On the right side of a gripper, a cylindrical proximity sensor has to be held upright under the overhanging head. Sizes in mm from the housing's side face, its centre line and the base.
- Sensor: M8 × 1 barrel, 8 across, axis 5 out from the face on the centre line. The barrel spans heights 8 to 34.5. It slides in from below and must be adjustable in height and removable without taking the holder off.
- Housing: flat side face, two M2.5 threads 8 deep, 6.5 behind the centre line at heights 19.5 and 25.2.
- The head's underside is at 32.5. Above the sensor it has a slot 9 wide, open at the head's end, which takes the top of the barrel.
- Loads: the pull of a sensor lead, and robot motion.
- 1,500 a year, indoors.

To be set and removed from below, the sensor is clamped in a split bore. The block is 12 × 20 × 16 and ends 0.2 under the head. Its 8 mm bore leaves 1 mm toward the housing, which backs that wall, and 3 mm outside.

A 1.2 slit runs from the bore to the front only. The M2.5 clamp screw crosses it 6.5 in front of the centre line, while the two fixing screws pass behind the bore. Loosening the sensor therefore doesn't loosen the block.

The clamp's thread is cut in the block itself. An M2.5 × 8 screw finds 3.7 mm of it, so I choose 7075-T6 for a strong thread. M2.5 × 16 screws reach 7 mm into the housing. All heads sit in bores 3 deep, below the surface. The block is milled from bar and anodised.

CAD program (FreeCAD, mm):

```python
"""Right bracket, drawn in its place on the gripper.

X runs outward from the housing's middle, so the housing's side face is at X = 32; Y runs from the centre line toward the front, and Z up from the base."""

import math

import FreeCAD as App
import Part
from FreeCAD import Vector

BODY_L = 64
LEAD_IN = 0.3
END = BODY_L / 2
SENSOR_X = 37
SENSOR_D = 8
BRACKET_T, BRACKET_W, BRACKET_H, BRACKET_Z, BRACKET_R = 12, 20, 16, 16.3, 0.5
SLIT_X, SLIT_W = 37.3, 1.2
BRACKET_SCREW, BRACKET_SCREW_Y, BRACKET_BORE_L = 2.5, 6.5, 3
FIX_SCREW_Z = (19.5, 25.2)
SMALL_BORE_D = 4.8  # counterbore for an M2.5 head
CLEARANCE = {2.5: 2.9, 3: 3.4, 5: 5.5}
DOWN = Vector(0, 0, -1)
RIGHT = Vector(1, 0, 0)
CLAMP_Z = BRACKET_Z + BRACKET_H / 2


def drilled(shape, way, point, d, depth):
    return shape.cut(Part.makeCylinder(d / 2, depth, point, -way))


def countersunk(shape, way, point, d, angle=90):
    depth = d / 2 / math.tan(math.radians(angle / 2))
    return shape.cut(Part.makeCone(d / 2, 0, depth, point, -way))


BRACKET_OUT = END + BRACKET_T

bracket = Part.makeBox(BRACKET_T, BRACKET_W, BRACKET_H, Vector(END, -BRACKET_W / 2, BRACKET_Z))
bracket = bracket.makeFillet(BRACKET_R, [e for e in bracket.Edges if e.BoundBox.XLength > BRACKET_T / 2])
bracket = bracket.makeChamfer(LEAD_IN, [e for e in bracket.Edges if e.CenterOfMass.x > BRACKET_OUT - 0.01])

point = Vector(SENSOR_X, 0, BRACKET_Z)
bracket = drilled(bracket, DOWN, point, SENSOR_D, BRACKET_H)
bracket = countersunk(bracket, DOWN, point, SENSOR_D + 2 * LEAD_IN)

slit = Part.makeBox(SLIT_W, BRACKET_W, BRACKET_H, Vector(SLIT_X - SLIT_W / 2, 0, BRACKET_Z))
bracket = bracket.cut(slit)

for z in FIX_SCREW_Z:
    point = Vector(BRACKET_OUT, -BRACKET_SCREW_Y, z)
    bracket = drilled(bracket, RIGHT, point, SMALL_BORE_D, BRACKET_BORE_L)
    bracket = drilled(bracket, RIGHT, point, CLEARANCE[BRACKET_SCREW], BRACKET_T)

point = Vector(BRACKET_OUT, BRACKET_SCREW_Y, CLAMP_Z)
bracket = drilled(bracket, RIGHT, point, SMALL_BORE_D, BRACKET_BORE_L)
bracket = drilled(bracket, RIGHT, point, CLEARANCE[BRACKET_SCREW], BRACKET_OUT - SLIT_X)
bracket = drilled(bracket, RIGHT, point, BRACKET_SCREW, BRACKET_T)

result = bracket
Part.show(result)
```
